- Job: the surface that customers tap with cards, in the lower face of a contactless reader.
- Datum: middle of the face, y up, mm.
- Sits in a frame recess from y 15.4 down to an arc of R392.2, lowest at y -71.7. Width 88.8 at the top, 90.9 where the R13.5 lower corners begin; upper corners R0.8.
- The recess is 1.2 deep with 0.2 of adhesive film on its floor. The film is black and masks all but the lit outline. The surface must be flush.
- A lit outline, 67.5 x 48 at y -28, shines through from behind; what lies round it should not show when dark.
- Two hooks of a card holder reach 0.9 below the surface at x ±12: each 6 wide, from y -71.3 to -69.2.
- A 13.56 MHz loop reads through it.
- Taps of 5 N, scraping cards, daily wiping.
- Quantity: 20,000 a year.

Cards scrape this face and a radio field passes through it, so it has to be hard on the surface and free of metal. I choose hard-coated polycarbonate sheet, lightly smoked: the lit outline shows through, and stands out little when it is off. The smoke alone would not hide the parts behind the sheet; the black film does that.

The film leaves 1 mm of depth, so the sheet is 1 mm thick and ends flush. It is one flat piece, cut on a steel-rule die, with 0.25 mm of play to the recess.

Two notches in the lower edge, 7 mm wide and about 2.6 mm deep, let the holder's hooks reach in behind the frame's rim. Each leaves at least 0.5 mm beside and above its hook. The notches' corners are rounded to 0.8 mm, which suits the die and avoids a sharp corner where a crack could start.

The part in OpenSCAD (millimetres):

```openscad
// Tap panel. x and y are the brief's; z = 0 is the sheet's back, and the surface that customers tap is at z = 1.

$fn = 96;

WIDTH = 100;
LENGTH = 159;
END_RADIUS = 400;
BOTTOM_CORNER = 18;
SIDE_TAPER = 0.85;
CUT_PLAY = 0.25;
PANEL_INSET = [4.5, 7.8];
PANEL_T = 1;
BAR_Y = 17.4;
BAR_WIDTH = 4;
ARC_Y = LENGTH / 2 - END_RADIUS;  // the lower edge's arc is centred at y = -ARC_Y
RIB_XS = [-12, 12];
HOOK_Y = -71.3;
HOOK_NOTCH = [7, 2.6];
SMALL_CORNER = 0.8;  // top corners and hook notches

side = PANEL_INSET[0] + CUT_PLAY;
end = PANEL_INSET[1] + CUT_PLAY;

// The sheet's outline, with play to the recess at its sides, its straight top and its bowed lower end.
bottom_y = -(LENGTH + 2) / 2;
top_y = BAR_Y - BAR_WIDTH / 2 - CUT_PLAY;
bottom_x = (WIDTH + 0.6) / 2 - side;
top_x = bottom_x - (top_y - bottom_y) * tan(SIDE_TAPER);

module bow() {
    translate([0, -ARC_Y])
        circle(r = END_RADIUS - end, $fn = 1440);
}

module sharp_sheet() {
    intersection() {
        polygon([[-bottom_x, bottom_y], [bottom_x, bottom_y], [top_x, top_y], [-top_x, top_y]]);
        bow();
    }
}

// Large bottom corners; the upper half keeps its sharp ones.
module sheet() {
    corner = BOTTOM_CORNER - side;
    hull() {
        offset(r = corner) offset(delta = -corner) sharp_sheet();
        intersection() {
            sharp_sheet();
            translate([-WIDTH / 2, 0]) square([WIDTH, LENGTH]);
        }
    }
}

// Hook notches in the bowed edge, rounded at all their corners.
module notches() {
    for (x = RIB_XS)
        translate([x, HOOK_Y])
            square([HOOK_NOTCH[0], 2 * HOOK_NOTCH[1]], center = true);
}

// Rounds outer and inner corners alike.
module round_corners(r) {
    offset(r = r) offset(delta = -r)
        offset(r = -r) offset(delta = r)
            children();
}

linear_extrude(height = PANEL_T)
    round_corners(SMALL_CORNER)
        difference() {
            sheet();
            notches();
        }
```
